- Rubs on the inside of a toothed track belt and lifts its upper run, to keep the belt tight.
- Datum: the nearest wheel's axle. x runs toward the robot's middle, y up, z outward from the robot's centre plane.
- Belt: teeth from z 23 to 166, 20 apart. Their tips must ride at y 67.8. It runs both ways at 0.6 m/s.
- Two leaf springs, 1 mm thick, carry the shoe. Their tops are at y 63.3, with holes for M3 at x 49 and z 38, 54, 140 and 156.
- The springs press with about 30 N. A hard pull of the belt pushes them down by 4.8.
- The wheel's radius is 65.3.
- Wet, no grease.
- Quantity: 24 a year.

Springs and belt fix the height: 67.8 - 63.3 = 4.5 mm. What is left to choose is a material that slides dry and a shape that lets teeth on and off in both directions.

Acetal slides well on rubber, and 30 N hardly loads it. The section is the same along the whole length, so it is a strip with both ramps planed on, sawn to 142 mm. That covers z 26 to 168, nearly the full width of the teeth.

The flat top is 16 mm long. A ramp of 12 mm on one side and 10 mm on the other falls by 2.5 mm, so a tooth meets a slope and no corner. The shoe spans x 31 to 69. Pushed right down, its toe still clears the wheel by 0.9 mm.

Four M3 threads go right through, which gives the screws the most thread that 4.5 mm allows.

The part in build123d (millimetres):

```python
"""Tension shoe.

Not in the brief's axes: here x runs from the robot's middle toward the wheel, whose axle is at x 285,
y runs outward from the centre plane, and z runs up from the shoe's underside, the brief's y 63.3.
"""

import math
from build123d import *

SHOE_X, SHOE_Z, SHOE_T, SHOE_RAMP = (216, 228, 244, 254), (26, 168), 4.5, 2.5  # shoe: heel, start and end of its top, toe; width; thickness; depth of its ramps
LEAF_Z = (46, 148)
SHOE_SCREW_X = 236
LEAF_ROW = 8
PITCH_OF = {2: 0.4, 2.5: 0.45, 3: 0.5, 4: 0.7, 5: 0.8, 6: 1}
CUT = Mode.SUBTRACT
DOWN = (Align.CENTER, Align.CENTER, Align.MAX)
Y = Vector(0, 1, 0)
Z = Vector(0, 0, 1)


def outline(points, plane=Plane.XY):
    """A closed sketch through corners (x, y); a third number rounds the corner, or chamfers it if negative."""
    edges, ends = [], []
    for k, (x, y, *size) in enumerate(points):
        here, size = Vector(x, y), size[0] if size else 0
        a, b = ((Vector(*points[(k + step) % len(points)][:2]) - here).normalized() for step in (-1, 1))
        half = math.acos(max(-1, min(1, a.dot(b)))) / 2
        back = size / math.tan(half) if size > 0 else -size
        ends.append((here + a * back, here + b * back, here + (a + b).normalized() * (size / math.sin(half) - size) if size > 0 else None))
    for (first, last, crown), (ahead, _, _) in zip(ends, ends[1:] + ends[:1]):
        if (first - last).length > 1e-6:
            edges.append(Edge.make_three_point_arc(first, crown, last) if crown is not None else Edge.make_line(first, last))
        if (ahead - last).length > 1e-6:
            edges.append(Edge.make_line(last, ahead))
    return plane * Face(Wire(edges))


def slab_y(points, y0, y1, mode=Mode.ADD):
    """An outline in x and z, drawn along y."""
    extrude(outline(points, Plane.XZ.offset(-y0)), y1 - y0, dir=Y, mode=mode)


def spots(points, way=Z):
    """Places for screws: z points out of the work, the way the screw comes from."""
    return [Plane(origin=Vector(*p), z_dir=way).location for p in points]


def on(z, points, way=Z):
    return spots([(x, y, z) for x, y in points], way)


def bosses(places, d, length, mode=Mode.ADD):
    """Round bosses, or printed holes, that run into the work from their places."""
    with Locations(*places):
        Cylinder(d / 2, length, align=DOWN, mode=mode)


def tap(places, m, depth, blind=False):
    """A metric thread at its major diameter; the tap drill of a blind one goes three pitches deeper."""
    bosses(places, m, depth, CUT)
    if blind:
        bosses(places, round(m - PITCH_OF[m], 2), depth + 3 * PITCH_OF[m], CUT)


SHOE_SCREWS = [(SHOE_SCREW_X, z + s * LEAF_ROW) for z in LEAF_Z for s in (-1, 1)]
SHOE_SECTION = [(SHOE_X[0], 0), *zip(SHOE_X, (SHOE_T - SHOE_RAMP, SHOE_T, SHOE_T, SHOE_T - SHOE_RAMP)), (SHOE_X[3], 0)]

with BuildPart() as shoe:
    slab_y(SHOE_SECTION, *SHOE_Z)
    tap(on(0, SHOE_SCREWS, -Z), 3, SHOE_T)

result = shoe.part
```
